In a robot's lift, a ball screw runs in a bearing bridge that stands on two steel ribs, while its nut rides on rail carriages. Carriage heights vary from robot to robot, and the screw must still line up with its nut. A piece under each foot of the bridge makes up the difference.

- Gap between rib seat and bridge foot: 0.8 to 1.2 mm, measured on each robot.
- Height to be matched within 0.02 mm, and equal under both feet.
- Foot area: 18 × 40 mm.
- Passing through, from the foot's centre along its length: M8 screws at ±12 and an 8 mm dowel at 0.
- Clamped by both screws, about 32 kN together; it must not settle.
- 3,000 pieces a year fitted, two to a robot.

A stack of thin shims would settle under the screws, so I use one solid piece per foot, chosen from graded thicknesses. The blank is laser-cut mild steel covering the full 18 × 40 mm foot, with 2 mm corner radii. After three 9 mm holes about 530 mm² remains, and 32 kN presses on it with 60 MPa, well below yield.

All three holes are alike. The dowel must locate the bridge in the rib and not in the spacer, so it gets clearance too.

Rolled sheet is neither flat nor even enough, so both faces are ground. They are ground in pairs, which keeps the bridge's two feet level, in steps of 0.02 from 0.8 to 1.2 mm. The drawn piece is the middle grade, 1.0 mm. The fitter gauges the carriages and takes the matching pair.

CAD program (build123d, mm):

```python
"""Bridge spacer. Ground in pairs, from 0.8 to 1.2 in steps of 0.02. The carriages are gauged from the ribs' seats, and the pair is taken that brings the screw to its nut's height."""

from build123d import *

RIB_W = 18
BRIDGE_T = 40
BRIDGE_SCREW = 12
SPACER_T = 1
CLEAR = {3: 3.4, 4: 4.5, 5: 5.5, 6: 6.6, 8: 9, 10: 11}  # ISO 273, medium

with BuildPart() as spacer:
    with BuildSketch():
        RectangleRounded(RIB_W, BRIDGE_T, 2)
    extrude(amount=SPACER_T)
    with GridLocations(0, BRIDGE_SCREW, 1, 3):
        Hole(CLEAR[8] / 2)

result = spacer.part
```
